The mouth of a top-loading steam chamber needs a stiff ring that takes the lid's seal and the pull of six clamp bolts. Heights are from the shell's top edge, radii from its axis, in mm.

- Shell: 400 inside, 404 outside. Baskets 394 across pass through.
- Lid: stands on the ring at +21, from radius 216 to 219. Its silicone lip seals inside that, from radius 202.5.
- Six pairs of lugs, every 60°, and two hinge ears at 150°: their backs lie at radius 223, from -10 to +16.
- Bolt eyes, 24 across, swing about pins at radius 237, height +3.
- The open lid's stops push inward on the rim at +6, 1.3 kN in all.
- Deck trim: a sponge bulb, free radius 207.3, from -16 to -19, slides on the ring as the vessel grows.

The bolts pull 38 kN at relief, 57 kN in the test. Steam at 134 °C, ethanol, no copper alloys. 600 a year.

The bolts pull at radius 237 mm and the shell holds at 201, so the ring is twisted: 38 kN × 36 mm / 2π = 218 N m in its section at relief. Twist would tilt the sealing face.

The rim is 26 mm high and 446 mm across, which leaves 2 mm to the bolts' eyes. Below it a hub runs 20 mm down the shell. The hub raises the section's second moment from about 51,000 to 119,000 mm⁴, and the stress is then about 60 MPa at relief. Its smooth outside also squeezes the deck's sponge trim by 1.5 to 2 mm.

The shell enters 30 mm, with 0.25 mm of play all round, up to a step that sets its height. It can be welded there and at the hub's end. Above the step the bore is 400 mm, flush with the shell, and a 1 mm chamfer leads baskets in.

I roll 304 flat bar to a ring, weld it and turn it. A ring cut from plate would waste its middle, and the seal needs a turned face.

The part in FreeCAD (millimetres):

```python
"""Flange. The shell goes 30 into it, and is welded at the seat and at the hub's end.
z = 0 is the rim's underside, 10 below the shell's top edge."""

import FreeCAD as App
import Part
from FreeCAD import Vector

BORE_R, SHELL_T, SHELL_H, SHELL_Z = 200, 2, 600, 270
RING_R, NECK_R = 223, 219
FLANGE_Z, FLANGE_H, LAND_H = 860, 26, 5
HUB_R, HUB_H = 210, 20  # keeps the bolts from twisting the flange
SHELL_SEAT = SHELL_Z + SHELL_H - FLANGE_Z


def revolved(*section):
    points = [Vector(r, 0, z) for r, z in section]
    face = Part.Face(Part.makePolygon(points + points[:1]))
    return face.revolve(Vector(0, 0, 0), Vector(0, 0, 1), 360)


FLANGE_OUTSIDE = [(HUB_R - 3, -HUB_H), (HUB_R, -2), (HUB_R + 2, 0), (RING_R - 1, 0), (RING_R, 1), (RING_R, FLANGE_H - 1), (RING_R - 1, FLANGE_H),
                  (NECK_R, FLANGE_H), (NECK_R, FLANGE_H + LAND_H)]
SEAT_R = BORE_R + SHELL_T + 0.25
FLANGE_INSIDE = [(SEAT_R + 1, -HUB_H), (SEAT_R, 3 - HUB_H), (SEAT_R, SHELL_SEAT), (BORE_R, SHELL_SEAT),
                 (BORE_R, FLANGE_H + LAND_H - 1), (BORE_R + 1, FLANGE_H + LAND_H)]

result = revolved(*FLANGE_OUTSIDE, *reversed(FLANGE_INSIDE))
Part.show(result)
```
